A slim shaft carries the tool-rotation drive through the rear half of a robot's forearm. It runs inside a tubular shaft with a 21 mm bore, which turns at its own speed.

Datum: the tube's rear end, forward positive. Two ball bearings, 12 × 24 × 6 with an inner ring 15.8 across, sit in the tube at 0 to 6 and at 744 to 750. A 15 mm lip seal lies at 6 to 10.

Behind the first bearing comes a gear of Ø12 bore, from −18 to 0, clamped by an M5 end screw and washer. In front of the second comes a coupling of Ø12 bore, up to 770. Both take a 4 × 4 × 12 key, centred at −9 and at 760.

Peak torque is 2 N m, and top speed 2800 rpm. The shaft must not whirl or touch the tube. We need 200 a year.

Whirl sets the diameter. Between the bearings lie 738 mm. An 18 mm steel bar of that span whirls near 3950 rpm, well above the 2800 it runs at, and it leaves 1.5 to the tube all round. Its own weight bends it by only 0.07.

Torque asks for little: 2 N m on the Ø12 ends is about 6 MPa before the key seats are counted.

At each bearing the bar steps down to Ø15, so the shoulder touches only the inner ring. The rear Ø15 is also the seal's land, 6 long, induction hardened and ground. Beyond the bearings the ends are Ø12, each with a key seat 2.5 deep.

The rear end stops 0.5 inside the gear, so that the washer clamps the gear, and has an M5 thread 12 deep.

I use bright 42CrMo4 bar, pass it through the lathe's spindle and turn only the ends. The long middle keeps its bought surface, but not its bow. Such bar may bow by 1.5 in a metre, which is 0.8 over this span; at 2800 rpm that doubles to 1.6, and the shaft would touch the tube. So each shaft is pressed straight after hardening and before grinding, to a run-out of 0.2 at mid-span. That is a bow of 0.1, and 0.2 at speed.

CAD program (FreeCAD, mm):

```python
"""Rear inner shaft, forward along +Z. The tube's rear end is at z = 124."""

import math
import FreeCAD as App
import Part
from FreeCAD import Vector

TIGHT = 0.01  # interference of a bearing's rings (k5, M6) and of a key in its seat (P9)
LEAD = 0.5  # lead-in chamfer
PITCH = {4: 0.7, 5: 0.8, 6: 1, 8: 1.25, 10: 1.5, 12: 1.75, 16: 2}
TAP_DRILL = {4: 3.3, 5: 4.2, 6: 5, 8: 6.8, 10: 8.5, 12: 10.2, 16: 14}
DRILL_POINT = 140

B6901_WIDTH = 6
B6906_WIDTH = 9

# A DIN 6885 parallel key on a shaft, sunk into it by seat.
KEY_SHAFT = 12
KEY_WIDTH = 4
KEY_HEIGHT = 4
KEY_SEAT = 2.5
KEY_LENGTH = 12
KEY_FLOOR = KEY_SHAFT / 2 - KEY_SEAT


def chamfered(points):
    """The corners of a turned profile (r, z); a third figure chamfers that corner."""
    corners = []
    for before, p, after in zip(points[-1:] + points[:-1], points, points[1:] + points[:1]):
        for q in (before, after) if len(p) > 2 else ():
            share = p[2] / math.dist(p[:2], q[:2])
            corners.append((p[0] + (q[0] - p[0]) * share, p[1] + (q[1] - p[1]) * share))
        if len(p) == 2:
            corners.append(p)
    return corners


def turn(points):
    """Revolves a profile (r, z) about Z. Marked corners are chamfered."""
    corners = [Vector(r, 0, z) for r, z in chamfered(points)]
    section = Part.Face(Part.makePolygon(corners + corners[:1]))
    return section.revolve(Vector(0, 0, 0), Vector(0, 0, 1), 360)


def journal(d):
    """The radius of a shaft that a bearing of bore d is pressed on."""
    return (d + TIGHT) / 2


def tapped(m, depth, z):
    """The cutter of a blind tapped hole that runs along +Z from a mouth at z."""
    wide, r, proud = m / 2, TAP_DRILL[m] / 2, 1.5
    drilled = depth + 3 * PITCH[m]
    point = r / math.tan(math.radians(DRILL_POINT / 2))
    return turn([(0, z - proud), (wide, z - proud), (wide, z + depth), (r, z + depth), (r, z + drilled), (0, z + drilled + point)])


def keyseat(z):
    """Milled into a shaft, on +X."""
    r = KEY_WIDTH / 2
    low, high = z - KEY_LENGTH / 2, z + KEY_LENGTH / 2
    a = Vector(KEY_FLOOR, r, low + r)
    b = Vector(KEY_FLOOR, r, high - r)
    c = Vector(KEY_FLOOR, -r, high - r)
    d = Vector(KEY_FLOOR, -r, low + r)
    outline = Part.Wire([
        Part.LineSegment(a, b).toShape(),
        Part.Arc(b, Vector(KEY_FLOOR, 0, high), c).toShape(),
        Part.LineSegment(c, d).toShape(),
        Part.Arc(d, Vector(KEY_FLOOR, 0, low), a).toShape(),
    ])
    return Part.Face(outline).extrude(Vector(KEY_HEIGHT, 0, 0))


J6_WHEEL_Z0 = 106
INNER_SHAFT = 18
INNER_SHOULDER = 15
INNER_LAND = 6
REAR_TUBE_X = 124
MID_BEARING_X = 835
SLEEVE_GRIP = 30
SLEEVE_X = MID_BEARING_X + B6906_WIDTH
REAR_TUBE_END = SLEEVE_X + SLEEVE_GRIP
SHAFT_JOINT = REAR_TUBE_END + 20
SHORT = 0.5  # a shaft ends so far inside its hub, so that the end washer clamps the hub
REAR_SHAFT_X = J6_WHEEL_Z0 + SHORT
R12 = journal(KEY_SHAFT)


def inner_span(tube_start, tube_end):
    """An inner shaft between its two bearings; its shoulders touch their inner rings only, and one runs in the seal."""
    start, end, shoulder, r = tube_start + B6901_WIDTH, tube_end - B6901_WIDTH, INNER_SHOULDER / 2, INNER_SHAFT / 2
    return [
        (R12, start),
        (shoulder, start, LEAD),
        (shoulder, start + INNER_LAND),
        (r, start + INNER_LAND + 3),
        (r, end - INNER_LAND - 3),
        (shoulder, end - INNER_LAND),
        (shoulder, end, LEAD),
        (R12, end),
    ]


REAR_SHAFT = [
    (0, REAR_SHAFT_X),
    (R12, REAR_SHAFT_X, LEAD),
    *inner_span(REAR_TUBE_X, REAR_TUBE_END),
    (R12, SHAFT_JOINT - 1, LEAD),
    (0, SHAFT_JOINT - 1),
]
REAR_SHAFT_KEYS = [J6_WHEEL_Z0 + 9, SHAFT_JOINT - 10]

piece = turn(REAR_SHAFT)
for seat in REAR_SHAFT_KEYS:
    piece = piece.cut(keyseat(seat))
piece = piece.cut(tapped(5, 12, REAR_SHAFT_X))

result = piece
Part.show(result)
```
